- Holds the two charging contacts of a mobile robot apart from each other and from a steel bracket. 48 V, 20 A; 1,000 a year.
- Datum: the bracket's front face, midway between the contacts; x across, mm.
- Bracket: 3 thick, with M4 threads at x ±35 and 24 mm openings at x ±16.
- Contacts: copper, 20 wide, 16 high, 6 thick, corners rounded by 3, at x ±16. Their faces must stand 11 in front of the bracket.
- Behind each contact a brass sleeve, 8 across and 5 long, carries the current back to a cable terminal in the bracket's opening. An M4 screw clamps the three together.
- A port in the body, 82 x 35, lies just in front; the block should fill the view through it.
- The docking charger's pins press on the contacts many times a day, and poor contact makes them warm.

Warm contacts under repeated pressure rule out a soft thermoplastic, which would creep under the clamped screws. I mill the block from 10 mm bakelite sheet, which insulates and keeps its shape when hot.

It measures 84 x 38, a little more than the port, so no gap shows the bracket behind. Each contact lies in a pocket 5.2 deep, with 0.2 mm of play all round. The 6 mm copper rests on its 5 mm sleeve and so stands 1 mm proud, and the charger's pins touch metal before they touch the block. The pocket's corners are rounded by 3.2, which an ordinary end mill leaves.

Between the pockets 11.6 mm of bakelite remain. Under each one, 4.8 mm are left, 0.2 less than the length of the sleeve that passes through an 8.2 mm hole, so the contact's screw clamps metal and not bakelite. A floor of 5 mm, as long as the sleeve, wouldn't make that sure: if it comes out even 0.1 mm thicker, the screw squeezes the bakelite between the contact and the terminal, and the sleeve sits loose and gets hot. The 4.8 mm are therefore a maximum, measured from the block's back because the sheet's thickness varies. The pins can push a contact back by 0.2 mm, which still leaves it 0.8 mm proud.

The two M4 fixing screws sit in counterbores 5 deep, with their heads below the face and away from the pins.

The part in OpenSCAD (millimetres):

```openscad
// Charge block.

$fn = 96;

CONTACT_W = 20;
CONTACT_H = 16;
CONTACT_T = 6;
CONTACT_X = 16;
SLEEVE_D = 8;
BLOCK = [84, 38, 10];
BLOCK_SCREWS = 70;
CLEAR_4 = 4.5;

CONTACT_SUNK = CONTACT_T - 1;
SLEEVE_PROUD = 0.2;  // a sleeve stands so far above its pocket's floor, so that the screw clamps metal

eps = 0.01;

module pair(dx) {
    for (s = [-1, 1])
        translate([s * dx / 2, 0, 0])
            children();
}

// A hole down from the present place.
module hole(d, depth) {
    translate([0, 0, -depth])
        cylinder(d = d, h = depth + eps);
}

module rounded_rectangle(w, h, r) {
    offset(r = r)
        square([w - 2 * r, h - 2 * r], center = true);
}

difference() {
    linear_extrude(BLOCK[2])
        rounded_rectangle(BLOCK[0], BLOCK[1], 4);

    translate([0, 0, BLOCK[2]]) {
        pair(dx = 2 * CONTACT_X) {
            translate([0, 0, -CONTACT_SUNK - SLEEVE_PROUD])
                linear_extrude(CONTACT_SUNK + SLEEVE_PROUD + eps)
                    rounded_rectangle(CONTACT_W + 0.4, CONTACT_H + 0.4, 3.2);
            hole(SLEEVE_D + 0.2, BLOCK[2] + eps);
        }
        pair(dx = BLOCK_SCREWS) {
            hole(8, 5);
            hole(CLEAR_4, BLOCK[2] + eps);
        }
    }
}
```
